The radio case on our drone is open at the top and needs a roof that also carries an aerial. Five a year.

Take the centre of the case's top face as datum. The case is 49 mm along x and 20 mm along y, outside, with 2 mm walls. The long wall on the +y side is notched for the radios' leads, from x = -13.5 to -0.5 and 15 mm down from the top. Two bosses, 6.8 mm across and level with the top face, have pilot holes for 2.2 x 6.5 mm tapping screws at (-19.5, 5) and (19.5, -5). The holes are 6.5 mm deep.

The whip aerial stands at (11, 1). It has a 6.35 mm threaded bulkhead, 7 mm long under its flange, and a nut 8 mm across flats and 2 mm high that goes on from inside. The roof must lift straight off with the aerial on it. It sees spray and vibration, and carries only the 6 g aerial.

This is a small plate with a locating step and recessed holes, so I print it in PA12.

It is 3.5 mm thick. The screw heads sink 1.5 mm, which leaves 2 mm under them and 4.5 mm of screw in the boss. The aerial's 7 mm thread passes the 3.5 mm and still takes its whole 2 mm nut.

A spigot 1.5 mm deep and 15.7 mm wide drops between the long walls, which are 16 mm apart, and centres the cover across the case; the two screws place it lengthwise. On the +y side the notch leaves the spigot 0.5 mm of wall at one end and 4.5 mm at the other, which is enough to place so light a cover. The spigot runs only from x = -14 to 4, so it misses both bosses and the aerial's nut. Its lower edges have 0.5 mm chamfers to lead it in. The aerial's hole is 6.5 mm.

CAD program (CadQuery, mm):

```python
"""Radio cover. The case's roof: it lifts straight off, with the whip aerial on it."""

import cadquery as cq

LEAD_IN = 0.5
SLIP = 0.3  # the spigot's play between the walls, both sides together
CASE = (49, 20, 66.5)
CASE_WALL = 2
COVER_T, COVER_SCREWS = 3.5, [(-19.5, 5), (19.5, -5)]
WHIP_AERIAL = (11, 1)

# the spigot that centres it
spigot = (
    cq.Workplane("XY", origin=(-5, 0, 0))
    .rect(18, CASE[1] - 2 * CASE_WALL - SLIP)
    .extrude(-1.5)
    .faces("<Z")
    .chamfer(LEAD_IN)
)

result = (
    cq.Workplane("XY")
    .box(*CASE[:2], COVER_T, centered=(True, True, False))
    .union(spigot)
    .faces(">Z")
    .workplane(origin=(0, 0, 0))
    .pushPoints(COVER_SCREWS)
    .cboreHole(2.5, 4.8, COVER_T - CASE_WALL)
    .faces(">Z")
    .workplane(origin=(0, 0, 0))
    .pushPoints([WHIP_AERIAL])  # SMA bulkhead
    .hole(6.5)
)
```
